- Fixed anchor on a robot's turret for a levelling rod. The rod must pivot about a point that never moves relative to the turret.
- Datum: the rear one of two 6 mm dowels in the turret's flat roof. The other is 70 mm ahead. Two M8 tapped holes lie 34 mm outward of the dowels' line, 7 and 67 mm ahead of the datum.
- Rod pin: axis across the robot, 81 mm ahead and 285 mm above. Its body is 20 mm thick and 33.5 mm long. Its 53 mm head seats 14 mm inward of the datum and has four M3 screws on a 43 mm circle. The rod runs 29 mm outward.
- Worst load: 4 kN along the rod, nearly level, forward or back.
- Room: a cover begins 21 mm inward. The roof ends 19 mm behind the datum and 48 mm outward of it. The arm, leaning back 36°, passes 37 mm ahead of the pin's axis.
- Indoors; 300 a year.

The load acts 285 mm above the roof, so the foot must resist 4 × 0.285 = 1.14 kN m. I make the foot 108 mm long. Two M8 screws at about 20 kN each, 23 and 83 mm from its front edge, hold 2.1 kN m before it lifts. The dowels fix the pin's position.

Grey iron, sand cast, is stiff and cheap, and weight hardly matters here. The post is an I-section parted along its 8 mm web, with pockets on both sides. At the pockets' foot the stress from bending stays under 40 MPa. It tapers upward as the bending falls. The rod pulls beside the web, so a sloping rib on the outer side stiffens it against twist. Even so, the twist of 4 kN × 27.5 mm = 110 N m bends the flanges sideways and, by a thin-wall estimate, adds about 60 MPa at their edges. Together that is about 100 MPa, half the strength of grade 200 iron.

The pin's boss is 53 mm across, like the pin's head, and clears the leaning arm by about 10 mm. It ends 2 mm short of the pin's shoulder, so the rod end clamps on the pin and not on the casting. The foot's underside and the pin's seat are milled; apart from the holes, the rest stays as cast.

The model, in build123d:

```python
"""Rear post. x runs forward, y up and z outward; the brief's datum, the rear dowel at the roof, lies at (-155, 275, 124)."""

import functools
import math
from build123d import *

SHOULDER = (150, 460)  # the arm's pivot on the turret: forward of the turret's upright axis, above the floor
REAR_PIN = (-224, 100)  # from the shoulder
POST_PIN = (SHOULDER[0] + REAR_PIN[0], SHOULDER[1] + REAR_PIN[1])
DRAFT = 1.2  # degrees, on all sand castings
STOCK = 3  # on cast faces that are machined
LEAD = 0.6  # lead-in of bores and spigots
PITCH = {3: 0.5, 4: 0.7, 5: 0.8, 6: 1, 8: 1.25, 10: 1.5, 12: 1.75, 14: 2, 16: 2, 25: 1.5}
CLEAR = {3: 3.4, 4: 4.5, 5: 5.5, 6: 6.6, 8: 9, 10: 11, 12: 13.5, 14: 15.5}
SUNK_HEAD = 2.24  # ISO 10642: head over thread


def circle_of(diameter, count, first=0.0, at=(0, 0)):
    return [(at[0] + diameter / 2 * math.cos(a), at[1] + diameter / 2 * math.sin(a)) for a in (math.radians(first + 360 * k / count) for k in range(count))]


GALLERY_FACE = 172
GALLERY_TOP = 275
POST_BACK, POST_FACE, POST_WEB = 110, 139, 8
POST_FOOT = (-173, -65, 303)  # from, to, top
POST_SCREWS = [(-148, -158), (-88, -158)]
POST_DOWELS, DOWEL, DOWEL_LONG = [(-155, -124), (-85, -124)], 6, 20
PIN_BOSS, PIN_STEP = 53, 38
PIN_BODY = 20
PIN_CIRCLE = 43
SHORT_PIN = 33.5


def outline(points, inset=0.0):
    """A face of lines and arcs, counter-clockwise: (x, y, r) is a corner rounded by r, (x, y, r, "hub") a circle that the outline wraps."""
    centres = [Vector(p[0], p[1]) for p in points]
    hubs = [(p[2] if len(p) > 3 else 0) for p in points]
    count, ways, edges = len(points), [], []
    for i in range(count):
        span = centres[(i + 1) % count] - centres[i]
        ways.append(span.normalized().rotate(Axis.Z, -math.degrees(math.asin((hubs[(i + 1) % count] - hubs[i]) / span.length))))
    arcs = []
    for i, p in enumerate(points):
        before, after = (Vector(w.Y, -w.X) for w in (ways[i - 1], ways[i]))
        turn = math.degrees(math.atan2(ways[i - 1].cross(ways[i]).Z, ways[i - 1].dot(ways[i])))
        turn = turn % 360 if hubs[i] else turn
        radius = math.copysign(p[2], turn)
        middle = before.rotate(Axis.Z, turn / 2)
        if not hubs[i] and radius * (radius - inset) <= 0:
            centre = centres[i] - middle * ((inset + radius) / math.cos(math.radians(turn / 2)))
        else:
            centre, radius = centres[i] - middle * (0 if hubs[i] else radius / math.cos(math.radians(turn / 2))), radius - inset
        arcs.append([centre + way * radius for way in (before, middle, after)])
    for arc, following, way in zip(arcs, arcs[1:] + arcs[:1], ways):
        assert (following[0] - arc[2]).dot(way) > 0, f"two roundings overlap at {arc[2]}"
        if (arc[0] - arc[2]).length > 1e-6:
            edges.append(Edge.make_three_point_arc(*arc))
        edges.append(Edge.make_line(arc[2], following[0]))
    return Face(Wire(edges))


def oblong(x0, x1, y0, y1, radius):
    return outline([(x0, y0, radius), (x1, y0, radius), (x1, y1, radius), (x0, y1, radius)])


def disc(diameter, at=(0, 0)):
    return Face(Wire.make_circle(diameter / 2, Plane((*at, 0))))


def drafted(face, low, high, parting=None, edge=0.0, on=Plane.XY, draft=DRAFT):
    """The face drawn from the parting down to low and up to high, with draft; edge rounds both ends, or (low, high)."""
    parting, halves = low if parting is None else parting, []
    for end, radius in zip((low, high), edge if isinstance(edge, tuple) else (edge, edge)):
        if end != parting:
            half = Solid.extrude_taper(face, (0, 0, abs(end - parting)), draft) if draft else Solid.extrude(face, (0, 0, abs(end - parting)))
            half = half.fillet(radius, half.faces().sort_by(Axis.Z)[-1].edges()) if radius else half
            halves.append((half if end > parting else half.mirror(Plane.XY)).translate((0, 0, parting)))
    return (halves[0].fuse(halves[1]) if len(halves) > 1 else halves[0]).solid().transform_shape(on.reverse_transform)


def prism(face, low, high, on=Plane.XY):
    return drafted(face, low, high, on=on, draft=0)


def chamfered(points):
    """A polygon's corners; (a, b, c) is broken by a chamfer of c."""
    out = []
    for before, p, after in zip(points[-1:] + points[:-1], points, points[1:] + points[:1]):
        for q in (before, after) if len(p) > 2 else (p,):
            step = p[2] / math.dist(p[:2], q[:2]) if len(p) > 2 else 0
            out.append((p[0] + (q[0] - p[0]) * step, p[1] + (q[1] - p[1]) * step))
    return out


def half_section(points):
    """The half section (radius, height) of a round piece."""
    return Face(Wire.make_polygon([(r, 0, z) for r, z in chamfered(points)]))


def round_body(points, at=(0, 0), on=Plane.XY):
    return Solid.revolve(half_section(points), 360, Axis.Z).moved(on.location * Pos(*at))


def sink(on, points, profile, mode=Mode.SUBTRACT):
    """Cuts a round hole at each point of a plane; the profile is (diameter, depth) from the mouth down."""
    section = [(0, -profile[0][1]), *((d / 2, -z) for d, z in profile)] + ([(0, -profile[-1][1])] if profile[-1][0] else [])
    add([round_body(section, p, on) for p in points], mode=mode)


def point_of(diameter):
    return diameter / 2 / math.tan(math.radians(70))


def core_drill(thread):
    return round(thread - PITCH[thread] + 0.01, 1)


def tapped(on, points, thread, deep, through=False):
    core, floor = core_drill(thread), deep + 2 * PITCH[thread]
    sink(on, points, [(thread, 0), (thread, deep)] + ([] if through else [(core, deep), (core, floor), (0, floor + point_of(core))]))


def dowel_holes(on, points, deep):
    sink(on, points, [(DOWEL, 0), (DOWEL, deep), (DOWEL - 0.2, deep), (DOWEL - 0.2, deep + 1), (0, deep + 1 + point_of(DOWEL - 0.2))])


def seat(on, at, diameter, deep):
    """A bore with its lead-in."""
    sink(on, [at], [(diameter + 2 * LEAD, 0), (diameter, LEAD), (diameter, deep)])


def countersunk(on, points, thread, deep, over=0.0):
    head = SUNK_HEAD * thread
    sink(on, points, [(head + 2 * over, -over), (CLEAR[thread], (head - CLEAR[thread]) / 2), (CLEAR[thread], deep)])


def faced(face, level, reach, on=Plane.XY):
    """Mills away what stands within the face, from the level on by reach."""
    add(prism(face, min(level, level + reach), max(level, level + reach), on), mode=Mode.SUBTRACT)


def above(z, on=Plane.XY):
    return on.offset(z)


def below(z, on=Plane.XY):
    """The plane at z whose holes run upward; its points keep their x, and their y changes sign."""
    return Plane(on.offset(z).origin, on.x_dir, -on.z_dir)


def flipped(points):
    return [(x, -y) for x, y in points]


POST_MIDDLE = (POST_BACK + 2 + POST_FACE) / 2
POST_TOP = POST_FOOT[2] - 0.65  # the foot's drafted top, where the countersunk heads lie
PIN_HOLES = functools.partial(circle_of, PIN_CIRCLE, 4, 0)


@functools.cache
def post_casting():
    x0, x1, top = POST_FOOT
    side = [(x0 + 2, top - 10, 3), (x1 - 3, top - 10, 3), (x1 - 3, 465, 400), (*POST_PIN, PIN_BOSS / 2 - 2, "hub"), (x0 + 2, 400, 420)]
    pocket = [(x0 + 11, top + 14, 6), (x1 - 12, top + 14, 6), (x1 - 12, 460, 400), (x1 + 3, 527, 5), (x1 - 42, 535, 5), (x0 + 11, 398, 370)]
    rib = [(-126, top - 5, 2), (-118, top - 5, 2), (-118, 425, 250), (-76, 545, 2), (-84, 548, 2), (-126, 426, 258)]
    with BuildPart() as post:
        add(drafted(outline(side), POST_BACK + 2, POST_FACE, POST_MIDDLE, 2))
        add(drafted(outline(pocket), POST_MIDDLE + POST_WEB / 2, POST_FACE + 1, POST_FACE + 1, 3, draft=3), mode=Mode.SUBTRACT)
        add(drafted(outline(pocket), POST_BACK + 1, POST_MIDDLE - POST_WEB / 2, POST_BACK + 1, 3, draft=3), mode=Mode.SUBTRACT)
        slope = outline([(top - 10, POST_MIDDLE, 0), (550, POST_MIDDLE, 0), (550, POST_FACE - 2, 0), (410, GALLERY_FACE - 10, 400), (top - 10, GALLERY_FACE - 2, 0)])
        add(drafted(outline(rib), POST_MIDDLE, GALLERY_FACE) & prism(slope, x0, x1, Plane.YZ))
        add(drafted(oblong(x0, x1, GALLERY_TOP - STOCK, top, 3), POST_BACK, GALLERY_FACE, POST_MIDDLE, 1.5))
        add(drafted(disc(PIN_BOSS, POST_PIN), POST_BACK - STOCK, POST_FACE + 0.5, POST_MIDDLE, (0, 2)))
        add(drafted(disc(PIN_STEP, POST_PIN), POST_FACE, POST_FACE + 2.5, edge=1))
    return post.part


def pin_seat(on, at, deep):
    """Bore and cap screws of a rod pin."""
    seat(on, at, PIN_BODY, deep)
    tapped(on, PIN_HOLES(at), 3, 8)


UPRIGHT = Plane((0, 0, 0), (1, 0, 0), (0, 1, 0))  # for the foot's face and holes: x forward, y inward, z upward

with BuildPart() as post:
    add(post_casting())
    faced(disc(1000), GALLERY_TOP, -2 * STOCK, UPRIGHT)
    faced(disc(PIN_BOSS + 2, POST_PIN), POST_BACK, -2 * STOCK)
    pin_seat(below(POST_BACK), flipped([POST_PIN])[0], SHORT_PIN)
    countersunk(above(POST_TOP, UPRIGHT), POST_SCREWS, 8, POST_TOP - GALLERY_TOP, 0.5)
    dowel_holes(below(GALLERY_TOP, UPRIGHT), flipped(POST_DOWELS), DOWEL_LONG / 2 + 1)

result = post.part
```
